A slide stainer's hood is a 5 mm acrylic sheet, and the force of a hand on its pull bar, up to 25 N and possibly all at one end, must reach the hinge brackets without bending the plastic; one rib at each side does this, 400 a year. With y back from the hood's front and z up from the bench, the acrylic's inner face runs up at y = 5, round a 235 mm radius about y = 240, z = 465, and back at z = 700. The pull bar is at y = -27, z = 387, and its striker, an angle 19 mm deep, ends against the rib's side with its underside at z = 376. The upright leg of the hinge bracket lies against the same side from y = 275 back, and carries a nut, 11.5 mm across its corners, at y = 338, z = 675; solvent vapour is present.

The rib has to be stiff in the plane in which the hood swings and thin across it. A flat strip on edge does that, and laser cutting gives it the hood's curve directly, with nothing to bend. Type 304 stainless resists the vapour without paint and welds to the striker and the bracket.

The strip is 3 mm thick and 20 mm deep. With the whole hand force on one rib, the moment at the bracket's front edge is at most 25 N × 428 mm = 10.7 N·m. Divided by 3 × 20² / 6 = 200 mm³, that is 54 MPa, about a quarter of the steel's yield strength. The 20 mm also back the striker's full 19 mm depth for its weld.

The outer edge follows the acrylic's inner face, with a radius of 235 mm. The lower end is level with the striker's underside. At the top the rib overlaps the bracket by 48 mm and stops at y = 323, about 9 mm before the nut, which it would otherwise foul.

The model, in CadQuery:

```python
"""Hood rib."""

import cadquery as cq

TOP = 705
ARCH = 240
HOOD_T = 5
HOOD_BOTTOM = 376
RIB_T = 3
STRUT_TOP = (338, 675)

t = 20

result = (
    cq.Workplane("YZ")
    .moveTo(STRUT_TOP[0] - 15, TOP - HOOD_T)
    .lineTo(ARCH, TOP - HOOD_T)
    .tangentArcPoint((HOOD_T, TOP - ARCH), relative=False)
    .lineTo(HOOD_T, HOOD_BOTTOM)
    .lineTo(HOOD_T + t, HOOD_BOTTOM)
    .lineTo(HOOD_T + t, TOP - ARCH)
    .tangentArcPoint((ARCH, TOP - HOOD_T - t), relative=False)
    .lineTo(STRUT_TOP[0] - 15, TOP - HOOD_T - t)
    .close()
    .extrude(RIB_T / 2, both=True)
)
```
